When a quadcopter noses in, its lower front corner hits first. This part shields the right-hand corner. There are 3,000 to make each year.

Datum: ground under the centre of thrust; x right, y to the tail, z up.
- A metal nose plate spans x = 10 to 14.8. Its sloping toe runs from (y −122.2, z 10.8) to (y −124.8, z 15.2).
- It has two M2 threads. One enters the toe square to its slope, at x = 12.2, y = −123.5, z = 13. The other enters the outer face at y = −122.6, z = 16.6. The screws are M2 × 5 with heads 3.8 mm across and 2 mm high.
- Behind it a 3 mm plate, z = 9 to 12, has its front edge at y = −120.5 and reaches x = 16.5.

A camera looks out above z = 20, so keep below that. The loaded craft weighs 1.5 kg.

The corner needs a soft face in two directions, so the bumper is an angle moulded in TPU: a pad over the toe and a cheek on the plate's side.

The pad is about 2.3 mm thick and follows the toe's slope. It reaches down to z = 8.6, in front of the 3 mm plate, so that plate's edge does not strike first. The cheek is 2.7 mm thick and ends at z = 19.8, below the camera's view.

One screw through each leg holds the part against being peeled off from the front or the side. Each screw has a 2.2 mm hole and sits in a 4.4 mm recess 1 mm deep, with about 1.3 mm of TPU under the toe screw's head and 1.7 mm under the cheek screw's. In a plain hole the cheek screw's 2 mm head would stand fully proud and take a blow from the side before the TPU does. A cheek of 1.7 mm would keep only 0.7 mm under a recessed head, and a top at z = 19.2 only 0.35 mm of wall above the recess. As built, that wall is 0.95 mm, and the one behind the recess is 0.75 mm. The thinnest wall is beside the toe screw's recess, with only 0.5 mm left to the pad's end at x = 9.5.

Heads 2 mm high would still stand 1 mm proud of both recesses and could meet a stone first. Before the part is made, the nose plate's designer must therefore change both screws to M2 × 5 with thin heads, at most 4 mm across and 0.8 mm high. Those heads lie about 0.2 mm below the TPU.

Both legs have 1° of draft.

CAD program (CadQuery, mm):

```python
"""Bumper right."""

import math
import cadquery as cq

M2_CLEAR = 2.2
DRAFT = 1
LEAN = math.tan(math.radians(DRAFT))
CAGE_X = 10
CAGE_POST_T = 4.8
TOE_ANGLE = 31
TOE_SCREW = (-123.5, 13)
CHEEK_SCREW = (-122.6, 16.6)
BUMPER = [(-127.6, 15.2), (-123.7, 8.6), (-121, 8.6), (-121, 10.7), (-122.25, 10.7), (-124.9, 15.2)]
BUMPER_CHEEK = [(-127.6, 15.2), (-123.7, 8.6), (-121, 8.6), (-121, 12.4), (-119.6, 13.6), (-119.6, 18), (-121, 19.8), (-124.6, 19.8)]
BUMPER_X, CHEEK_T, CHEEK_SEAT, TOE_SEAT, HEAD_BORE = 9.5, 2.7, 1.7, 1.4, 4.4  # both recesses are for thin heads, 4 across and 0.8 high


def inset(points, by):
    """The closed counterclockwise outline moved inward."""
    sides = zip(points, [*points[1:], points[0]])
    ways = [(cq.Vector(*b) - cq.Vector(*a)).normalized() for a, b in sides]
    moved = []
    for k, here in enumerate(points):
        a, b = ways[k - 1], ways[k]
        shift = (b - a) * (by / a.cross(b).z)
        moved.append((here[0] + shift.x, here[1] + shift.y))
    return moved


def drafted(points, start, end):
    """A wall along x that has its size at start and leans in toward end."""
    return (
        cq.Workplane("YZ", origin=(start, 0, 0))
        .polyline(points).close()
        .workplane(offset=end - start)
        .polyline(inset(points, abs(end - start) * LEAN)).close()
        .loft(ruled=True)
    )


TOE_IN = cq.Vector(0, math.cos(math.radians(TOE_ANGLE)), math.sin(math.radians(TOE_ANGLE)))


def toe_plane():
    """On the sloping toe of the right cage plate, where the bumper's front screw goes in; z points out."""
    return cq.Plane(origin=(CAGE_X + CAGE_POST_T / 2 - 0.2, *TOE_SCREW), xDir=(1, 0, 0), normal=TOE_IN * -1)


post = CAGE_X + CAGE_POST_T
result = (
    drafted(BUMPER_CHEEK, post, post + CHEEK_T)
    .union(drafted(BUMPER, post, BUMPER_X))
    .copyWorkplane(cq.Workplane("YZ", origin=(post + CHEEK_T, 0, 0)))
    .pushPoints([CHEEK_SCREW])
    .cboreHole(M2_CLEAR, HEAD_BORE, CHEEK_T - CHEEK_SEAT, CHEEK_T)
    .copyWorkplane(cq.Workplane(toe_plane()).workplane(offset=TOE_SEAT + 2))
    .pushPoints([(0, 0)])
    .cboreHole(M2_CLEAR, HEAD_BORE, 2, TOE_SEAT + 2.5)
)
```
